This conductor takes 150 A from a busbar to one pole of a circuit breaker, over the top of another phase's bar. Nine a panel, 9,000 a year.

All sizes are from the axis of its M6 bolt, where that leaves the foot on the side toward the breaker. The foot stands upright against a flat copper face. The breaker's terminal rests on the conductor's other end, 115 mm higher and 134 mm across; an M5 screw comes from above, and nothing can be held beneath. Both ends lie in one plane.

The bar to be crossed is 8 mm thick and lies somewhere between 66 and 91 mm across, with its top 15.5 mm up. Keep 25.4 mm of air to it. Conductors of other phases run alongside at 34.925 mm pitch; ours will be wrapped in 0.5 mm tape. Supply 480 V, indoors.

A bent copper strap of 4 x 16 mm carries 150 A at 150/64 = 2.3 A/mm². Its width leaves 18.9 mm to conductors at the next pole. It is bent from flat bar with 4 mm inside radii, then drilled and tapped in a jig, so that spread in the bends doesn't move the holes.

From the foot the strap rises and then slopes up across the other bar, from 30 to 65 mm above the bolt. Even where the crossed bar lies nearest the foot, 30 mm of air remains under the tape. Beyond it, the strap goes straight up to the pad.

The pad is tapped M5, because nobody can hold a nut below it; 4 mm gives five turns. The foot has a 6.6 mm hole and runs on 11 mm past its centre. Both joint faces are bare copper, without plating; they are brushed bright just before they are bolted, which keeps their resistance low.

The part in build123d (millimetres):

```python
"""Long strap."""

from itertools import pairwise
from build123d import *

CLEARANCE = {4: 4.5, 5: 5.5, 6: 6.6, 8: 9, 10: 10.5}  # ISO 273 holes, by screw
BEND_R = 2
BAR_PITCH = 82.55
STRAP_T, STRAP_W, STRAP_R = 4, 16, 4
BOLT_Z, STRAP_TAIL = 97, 11
STRAP_BOLT_D = 6
PAD_SCREW_D = 5
PAD_Z, PAD_IN, PAD_SCREW_X, PAD_OUT = 212, 39, 55.5, 68.5
LONG_KNEES = (162, 127)


def fold(plane, line, t, r=BEND_R):
    """Section of a folded sheet: line is its middle, t its thickness, r the inside radius."""
    points = [Vector(p) for p in line]
    ways = [(b - a).normalized() for a, b in pairwise(points)]
    normals = [Vector(-w.Y, w.X) for w in ways]
    mitres = [normals[0], *((m + n) / (1 + m.dot(n)) for m, n in pairwise(normals)), normals[-1]]
    turns = [a.cross(b).Z for a, b in pairwise(ways)]
    faces = {side: [p + m * (side * t / 2) for p, m in zip(points, mitres)] for side in (1, -1)}
    with BuildSketch(plane) as section:
        with BuildLine():
            Polyline(*faces[-1], *reversed(faces[1]), close=True)
        make_face()
        for side, knees in faces.items():
            for knee, turn in zip(knees[1:], turns):
                fillet(section.vertices().sort_by_distance(knee)[0], r if side * turn > 0 else r + t)
    return section.sketch


def spots(plane, places, d):
    """Circles of diameter d at places on plane."""
    with BuildSketch(plane) as circles:
        with Locations(*places):
            Circle(d / 2)
    return circles.sketch


def twin_line(*knees):
    """Middle line of the strap from pad to foot. Origin: level with the bolt, 78.55 from the brief's datum toward the breaker (+x)."""
    pad = PAD_Z - STRAP_T / 2
    line = [(PAD_OUT, pad), (PAD_IN, pad), *knees, (knees[-1][0], BOLT_Z - STRAP_TAIL)]
    return [(x, z - BOLT_Z) for x, z in line]


LONG_LINE = twin_line((PAD_IN, LONG_KNEES[0]), (STRAP_T / 2 - BAR_PITCH, LONG_KNEES[1]))
line = LONG_LINE

with BuildPart() as strap:
    extrude(fold(Plane.XZ, line, STRAP_T, STRAP_R), STRAP_W / 2, both=True)
    extrude(spots(Plane.XY.offset(PAD_Z - BOLT_Z), [(PAD_SCREW_X, 0)], PAD_SCREW_D), -STRAP_T, mode=Mode.SUBTRACT)  # tapped
    extrude(spots(Plane.YZ.offset(line[-1][0]), [(0, 0)], CLEARANCE[STRAP_BOLT_D]), STRAP_T, both=True, mode=Mode.SUBTRACT)

result = strap.part
```
